On a hospital vehicle, a removable 3 mm ABS nose cover stands edge to edge above a lower shell of the same sheet, and a lug inside must hold the cover's side to the shell with a single 4.2 mm tapping screw from outside. Taking the seam at the inner face as zero, that face lies about 13 mm further out at 31 mm below the seam, about 21 mm further in at the screw, 43 mm above it, and 28 mm further in at 55 mm above. Expect a pull of some 50 N, regular wiping and occasional removal. There is one on each side: 300 a year.

The lug stays on the shell and reaches past the seam to where the cover's screw enters. It is cut by router from 15 mm ABS sheet, standing on edge across the seam. ABS bonds well to the ABS shell, and a curved edge costs nothing extra on a router. A laser would melt and char ABS this thick, and give off hydrogen cyanide.

That edge follows the inner faces with 0.1 mm for adhesive. Below the seam, 31 mm of it is bonded: about 31 × 15 = 465 mm². Spread evenly, 50 N is only 0.1 MPa, but the screw pulls 43 + 31/2 = 58.5 mm above the bond's middle. That is 2.9 N m on a section modulus of 15 × 31²/6 = 2400 mm³, or about 1.2 MPa at the bond's ends. An acrylic adhesive for ABS holds several times as much, if it fills the joint down to the lower end, which an outward pull peels. Above, it backs the cover without being glued, so the cover comes free of the lug once its screw is out.

The sheet's thickness leaves nearly 6 mm on each side of the 3.3 mm pilot hole, which runs 12 mm into the lug. There the lug is about 20 mm deep. Its inner edge slopes with the skin, and the corners there are rounded by 4 mm. Turned round, the same piece fits the other side.

The part in OpenSCAD (millimetres):

```openscad
// Nose lug. Bonded into the lower shell; the nose cover is screwed to it.
//
// The origin is the vehicle's: z is the height above the floor, and -y points outward.
// At the lug, the seam at the inner face lies at about y = -246, z = 235.

$fn = 96;

WALL = 3;                         // of all formed covers
NOSE_LUG_X = 1040;
PILOT = 3.3;                      // for the 4.2 tapping screw
POST_T = 15;

// y and z of the bonded face, which follows the inside of the shell
SKIN = [
    [-259.380, 203.000], [-259.057, 204.000], [-258.034, 206.970], [-256.906, 209.940],
    [-255.867, 212.438], [-254.757, 214.936], [-252.531, 219.664], [-250.172, 224.730],
    [-246.234, 233.404], [-242.236, 241.989], [-237.969, 250.918], [-233.221, 260.627],
    [-228.888, 269.150], [-224.004, 278.418], [-218.737, 288.270], [-213.260, 298.550]
];

// where the cover's screw meets the outer skin, and its tilt from upright
SCREW = [NOSE_LUG_X, -227.735, 278];
SCREW_TILT = 62.1;

module filleted(points, r) {
    offset(r = r) offset(delta = -r) polygon(points);
}

// A sketch of y and z, drawn out along x.
module lengthwise(x0, x1) {
    translate([x0, 0, 0])
        rotate([90, 0, 90])
            linear_extrude(x1 - x0) children();
}

module outline() {
    intersection() {
        filleted([[-280, 204], [-244, 204], [-204, 266], [-204, 290], [-280, 290]], 4);
        polygon(concat(SKIN, [[-200, 298.55], [-200, 203]]));
    }
}

module pilot(depth = 12) {
    translate(SCREW)
        rotate([SCREW_TILT, 0, 0])
            translate([0, 0, -WALL - depth])
                cylinder(d = PILOT, h = WALL + depth);
}

difference() {
    lengthwise(NOSE_LUG_X - POST_T / 2, NOSE_LUG_X + POST_T / 2) outline();
    pilot();
}
```
